At the head of a reclining garden chair's back, a cross bar joins two 38 mm uprights whose axes are 424 mm apart. It enters 21 mm sockets that face each other squarely and stop at each upright's axis, 19 mm deep. A 4 mm pin driven from the back of the chair crosses each joint 8 mm from the socket's floor. The buyer wants this bar to rise in a slight curve, within the plane of the back. Shoulders may press on its middle with up to 270 N. Yearly need: 2,000, for outdoor use.

A curved bar still has to enter two sockets that face each other. Its ends are therefore straight and in line for 24 mm, 5 mm more than the socket depth, and the curve starts only outside the uprights.

It is solid bamboo, heated and bent over a form. The main arc has a radius of about 3.4 m and runs into the ends through 200 mm radii that turn only 3°. The middle rises about 5 mm. The cane is chosen without a node, so it bends evenly.

The diameter is 20.9 mm, leaving 0.1 mm for glue. With 270 N at the middle of the 386 mm free span it sees 26 Nm, or 29 MPa. The pin holes run square to the curve's plane, so they enter from behind, and are drilled with the frame already glued.

CAD program (CadQuery, mm):

```python
"""Top rung, built on end: z runs along it from mid-length, -X is up in the chair and +Y is to the rear."""

from math import cos, radians, sin
import cadquery as cq

BACK_SOCKET_D = 21
GLUE = 0.1
BACK_RUNG_D = BACK_SOCKET_D - GLUE
POLE_X = 212
PIN_D = 4
PIN_IN = 8
BOW_END, BOW_R, BOW_ANGLE = 24, 200, 3  # the top rung is bent from cane without a node
SIDES = (-1, 1)

# where the end bows meet the main bow
BOW_X = -BOW_R * (1 - cos(radians(BOW_ANGLE)))
BOW_Z = POLE_X - BOW_END - BOW_R * sin(radians(BOW_ANGLE))

path = (
    cq.Workplane("XZ")
    .moveTo(0, -POLE_X)
    .lineTo(0, BOW_END - POLE_X)
    .tangentArcPoint((BOW_X, -BOW_Z), relative=False)
    .tangentArcPoint((BOW_X, BOW_Z), relative=False)
    .tangentArcPoint((0, POLE_X - BOW_END), relative=False)
    .lineTo(0, POLE_X)
)

pin_holes = (
    cq.Workplane("XZ")
    .pushPoints([(0, way * (POLE_X - PIN_IN)) for way in SIDES])
    .circle(PIN_D / 2)
    .extrude(BACK_RUNG_D, both=True)
)

result = (
    cq.Workplane("XY", origin=(0, 0, -POLE_X))
    .circle(BACK_RUNG_D / 2)
    .sweep(path)
    .cut(pin_holes)
)
```
